Four of these tie together the posts of a robot's equipment cabinet, two at its deck and two at a lower step. The posts are 40 mm square and stand 200 mm apart, face to face. Their 8.2 mm slots take the head of an M8 button screw, and a 7 mm hole behind it lets a key through.

At the deck, another 40 mm bar meets the piece from inside, centred 89 mm from its front end. That bar's M8 end screw has its head in this piece, and is tightened from outside. It brings up to 180 N down from a robot arm. Plates lie on top and panels against the outside, and both need screws at places that may change. The cabinet is outdoors but panelled. At 10 robots a year, that makes 40.

Screw places that may still change call for slots, so I use 40 × 40 mm aluminium profile with a slot 8 on every face. It matches the posts and lies flush with them under plates and panels. The load doesn't decide the section: 180 N at 89 mm of a 200 mm span bends it with only 180 × 89 × 111 / 200 = 8.9 N m.

The bar is sawn to 200 mm, and its core is tapped M8, 18 mm deep, at both ends. The end screws go in first; their heads then slide along the posts' slots, and no brackets take up room inside.

One 7 mm hole crosses the bar 89 mm from an end. Through it the key reaches the screw of the bar that meets it there. The two bars at the step don't need this hole, but have it too, so that all four are alike.

The part in build123d (millimetres):

```python
"""Side bar."""

import math
from build123d import *

CLEAR = {2.5: 2.9, 3: 3.4, 4: 4.5, 5: 5.5, 6: 6.6, 8: 9, 12: 13}  # clearance holes


def ring_of(pcd, count, start=0.0):
    return [(pcd / 2 * math.cos(a), pcd / 2 * math.sin(a)) for a in (math.radians(start + 360 * k / count) for k in range(count))]


RAIL_X = 115
PROFILE, SLOT, SLOT_LIP, CORE, CORNER_VOID = 40, 8.2, 4.5, 6.8, (13.6, 18.3)  # slot 8 profile
FRAME_X = 220
BAY = 200
FRAME_Z = 341
DECK_Z = 799
DECK_T = 6
STEP_T = 3
CROSS = 2 * FRAME_X - PROFILE
STEP_Z, MID_TOP = FRAME_Z + BAY + STEP_T, 828
LOW_Z, STEP_BAR_Z, DECK_BAR_Z, MID_BAR_Z = FRAME_Z + PROFILE / 2, STEP_Z - STEP_T - PROFILE / 2, DECK_Z - DECK_T - PROFILE / 2, MID_TOP - PROFILE / 2
BEARER = 89  # from the front end of a side bar to the bar that crosses there


def rod(d, z0, z1, at=(0, 0)):
    return Solid.make_cylinder(d / 2, abs(z1 - z0), Plane((*at, min(z0, z1))))


def frame(origin, z, x=None):
    return Location(Plane(origin, x_dir=x, z_dir=z))


def section_face(outline, voids):
    return Face(Wire.make_polygon(outline), [Wire.make_polygon(void) for void in voids])


def quarters(points):
    return [(x * c - y * s, x * s + y * c) for c, s in ((1, 0), (0, 1), (-1, 0), (0, -1)) for x, y in points]


def frame_section():
    """Light 40 x 40 profile, slot 8, with a core that takes M8."""
    half = [(20, SLOT / 2), (20 - SLOT_LIP, SLOT / 2), (20 - SLOT_LIP, 6.2), (18.3, 6.2), (18.3, 12), (13.2, 12), (5.2, 4), (6, 2)]
    side = [(19.4, -19.4), (20, -18), *[(x, -y) for x, y in half], *half[::-1], (20, 18)]
    near, far = CORNER_VOID
    return quarters(side), [ring_of(CORE, 16), *[quarters([(near, near), (far, near), (far, far), (near, far)])[4 * k : 4 * k + 4] for k in range(4)]]


END_THREAD = 18


def profile(length, across=(), ends=(), section=frame_section):
    """A length along z. Across: holes (z, "x" or "y", d) through its middle. Ends: threads (z, d, deep) in its core."""
    with BuildPart() as bar:
        extrude(section_face(*section()), amount=length, dir=(0, 0, 1))
        for z, way, d in across:
            add(frame((0, 0, z), (way == "x", way == "y", 0)) * rod(d, -PROFILE, PROFILE), mode=Mode.SUBTRACT)
        for z, d, deep in ends:
            add(rod(d, z, z - deep if z else deep), mode=Mode.SUBTRACT)
    return bar.part


KEY_HOLE = 7  # the key reaches an end screw through this
both_ends = lambda length, d=8, deep=END_THREAD: [(0, d, deep), (length, d, deep)]
key_holes = lambda way, *heights, foot=FRAME_Z: [(z - foot, way, KEY_HOLE) for z in heights]
LONG_BAR, MID_FOOT = 2 * BAY + PROFILE, FRAME_Z + PROFILE  # the middle post stands on the long bar, and is screwed through it from below
PROFILES = {"Front post": (DECK_Z - DECK_T - FRAME_Z, key_holes("x", LOW_Z, DECK_BAR_Z) + key_holes("y", LOW_Z, DECK_BAR_Z), ()),
            "Middle post": (MID_TOP - MID_FOOT, key_holes("x", STEP_BAR_Z, MID_BAR_Z, foot=MID_FOOT) + key_holes("y", STEP_BAR_Z, DECK_BAR_Z, foot=MID_FOOT), [(0, 8, END_THREAD)]),
            "Rear post": (BAY, key_holes("x", STEP_BAR_Z) + key_holes("y", LOW_Z, STEP_BAR_Z), ()),
            "Side bar": (BAY, [(BEARER, "x", KEY_HOLE)], both_ends(BAY)),
            "Long side bar": (LONG_BAR, [(BEARER, "x", KEY_HOLE), (LONG_BAR / 2, "y", KEY_HOLE), (BEARER + BAY + PROFILE, "x", KEY_HOLE)], both_ends(LONG_BAR)),
            "Cross bar": (CROSS, (), both_ends(CROSS)),
            "Riser bar": (CROSS, [(CROSS / 2 + side * RAIL_X, "y", CLEAR[6]) for side in (-1, 1)], both_ends(CROSS))}

result = profile(*PROFILES['Side bar'])
```
